This is the deck of a small two-wheeled indoor robot of about 375 g; everything else is fixed to it. Positions are in mm from the middle of the axle, x forward, y to either side.

- Board posts, M3: (-13.4, ±20.5) and (49.4, ±20.5).
- Drive brackets, M3: (20.4, ±41.4), (12.4, ±50) and (28.4, ±50).
- Obstacle sensor, M3: (115, 13) and (115, 26.2).
- Line sensor strip, M2: (131, ±34.4). Its plugs rise through the deck at x 130 to 133, y -17 to 11, and their wires lean back.
- Casters: 12.2 mm plugs at (134, ±46.6), with crush ribs 12.7 mm across, full for 2 mm and tapering out by 3 mm.
- Battery, 34 mm wide, held by a 10 mm strap round it at x = 6.
- Tyres: inner faces at y = ±64.3, from x = -31 to 31.
- Load: 20 N up at a tread, y = 75, with the middle held.
- Soldered leads pass close above.
- 1,500 a year; no shaped tools for pieces over 80 mm.

The deck must reach from behind the axle past the casters, more than 150 mm, which rules out a moulding here. All its interfaces are holes in one plane, so a flat sheet does the job. I choose 3 mm cast acrylic, laser-cut in one pass. It insulates under the leads, and its thickness matches the caster ribs.

With the middle held, 20 N at y = 75 gives 1,500 N·mm. Over some 90 mm of plate that is 1,500/(90 × 3²/6) = 11 MPa, well within acrylic's strength; the screw holes will see more.

The plate is 117 mm wide at the axle, 5.8 mm clear of each tyre. It narrows to a waist and widens again to ears round the casters. Holes of 12.4 mm let the plugs pass and the ribs bite. Two 13 × 3 mm slots take the battery strap, and an 8 × 49.5 mm window passes the plugs. Three small teeth at the nose show which way is forward.

The part in CadQuery (millimetres):

```python
"""Chassis plate."""

import cadquery as cq

SIDES = (1, -1)  # left, right
M3_HOLE, M2_HOLE = 3.4, 2.4
PLATE_T = 3
PLATE_HALF, TAIL_X, NOSE_X = 58.5, -36.3, 140.5
TAIL_NOTCH, TAIL_HORN, TAIL_BULGE, TAIL_END_X = (TAIL_X, 30), (-42, 36.5), (-37.5, 50.5), -23
SHOULDER_X, SHOULDER_ROUND, WAIST_START, WAIST_END = 55, 7, (68, 47), (121.5, 43.5)
EAR = [(124.5, 48.5), (125.3, 54), (130.5, 58), (137.5, 55), (142.5, 46.5), (144.3, 36), (143.3, 29.5)]
NOSE_HALF = 26
TOOTH_PITCH, TOOTH_W, TOOTH_L = 10.3, 3.6, 4
ARC_SLOT, ARC_SLOT_W = [(54.5, 49.7), (68, 40.5), (125, 36.5)], 2.7
WINDOW_X, WINDOW_SIZE = 130.4, (8, 49.5)
TIE_SLOT, TIE_SLOT_SIZE = (86, 13.3), (14, 4.4)
TAIL_SLOT, TAIL_SLOT_SIZE = (-30, 22), (18, 3)
LOBE_SLOT, LOBE_SLOT_W = [(-36, 39.5), (-34, 46), (-30, 51.5)], 2.4
SPARE_HOLES = [(101.5, 7.5), (70.5, 7.5), (37, 19.5)]
TWIN_HOLE_Y = 25.5  # beside each rear post, far enough out to leave a web
CASTER_AT = (134, 46.6)
CUP_D = 12.2
CUP_HOLE = CUP_D + 0.2
DRIVE_Y = 51.3
CASE_HALF = 9.3
MOUNT_X = 20.4
BRACKET_Y = DRIVE_Y + CASE_HALF
FOOT_HOLES = [(0, 19.2), (-8, 10.6), (8, 10.6)]
POST_X = (-13.4, 49.4)
POST_Y = 20.5
ARRAY_SCREW = (131, 34.4)
SENSOR_AT = (85.5, 19.6, 31.8)
STAND_SCREW_X, STAND_SCREW_PITCH = 115, 13.2
PACK_X = 6
BAND_SLOT_Y = 18.2
BAND_SLOT = (13, 3)


def row(count, pitch):
    """Evenly spaced offsets about zero."""
    return [(k - (count - 1) / 2) * pitch for k in range(count)]


def both(x, y):
    """A point and its twin across the centre line."""
    return [(x, y * s) for s in SIDES]


POSTS = [p for x in POST_X for p in both(x, POST_Y)]
FOOT_SCREWS = [(MOUNT_X + x, s * (BRACKET_Y - y)) for s in SIDES for x, y in FOOT_HOLES]
STAND_SCREWS = [(STAND_SCREW_X, SENSOR_AT[1] + y) for y in row(2, STAND_SCREW_PITCH)]


outline = (
    cq.Workplane("XY")
    .moveTo(TAIL_X, 0)
    .lineTo(*TAIL_NOTCH)
    .tangentArcPoint(TAIL_HORN, relative=False)
    .threePointArc(TAIL_BULGE, (TAIL_END_X, PLATE_HALF))
    .lineTo(SHOULDER_X, PLATE_HALF)
    .lineTo(*WAIST_START)
)
for point in (WAIST_END, *EAR):
    outline = outline.tangentArcPoint(point, relative=False)

plate = (
    outline.lineTo(NOSE_X, NOSE_HALF)
    .lineTo(NOSE_X, 0)
    .close()
    .extrude(PLATE_T)
    .edges("|Z")
    .edges(cq.selectors.NearestToPointSelector((SHOULDER_X, PLATE_HALF, PLATE_T / 2)))
    .fillet(SHOULDER_ROUND)
)

# a thin slot follows the waist
waist_slot = (
    cq.Workplane("XY")
    .moveTo(*ARC_SLOT[0])
    .lineTo(*ARC_SLOT[1])
    .tangentArcPoint(ARC_SLOT[2], relative=False)
    .offset2D(ARC_SLOT_W / 2)
    .extrude(PLATE_T)
)
# and a short one the tail's lobe
lobe_slot = (
    cq.Workplane("XY")
    .moveTo(*LOBE_SLOT[0])
    .threePointArc(*LOBE_SLOT[1:])
    .offset2D(LOBE_SLOT_W / 2)
    .extrude(PLATE_T)
)
plate = plate.cut(waist_slot).cut(lobe_slot).mirror("XZ", union=True)

# three teeth point the way ahead
for y in row(3, TOOTH_PITCH):
    tooth = (
        cq.Workplane("XY", origin=(NOSE_X, y, 0))
        .polyline([(0, -TOOTH_W / 2), (TOOTH_L / 2, -TOOTH_W / 3), (TOOTH_L, 0), (TOOTH_L / 2, TOOTH_W / 3), (0, TOOTH_W / 2)])
        .close()
        .extrude(PLATE_T)
    )
    plate = plate.union(tooth)

window = (
    cq.Workplane("XY", origin=(WINDOW_X, 0, 0))
    .rect(*WINDOW_SIZE)
    .extrude(PLATE_T)
    .edges("|Z")
    .fillet(2)
)

result = (
    plate.cut(window)
    .pushPoints(both(*TIE_SLOT))
    .slot2D(*TIE_SLOT_SIZE)
    .cutBlind(PLATE_T)
    .pushPoints(both(*TAIL_SLOT))
    .slot2D(*TAIL_SLOT_SIZE, angle=90)
    .cutBlind(PLATE_T)
    .pushPoints(both(PACK_X, BAND_SLOT_Y))
    .slot2D(*BAND_SLOT)
    .cutBlind(PLATE_T)
    .pushPoints([*POSTS, *FOOT_SCREWS, *both(POST_X[0], TWIN_HOLE_Y), *[p for at in STAND_SCREWS + SPARE_HOLES for p in both(*at)]])
    .circle(M3_HOLE / 2)
    .cutBlind(PLATE_T)
    .pushPoints(both(*ARRAY_SCREW))
    .circle(M2_HOLE / 2)
    .cutBlind(PLATE_T)
    .pushPoints(both(*CASTER_AT))
    .circle(CUP_HOLE / 2)
    .cutBlind(PLATE_T)
)
```
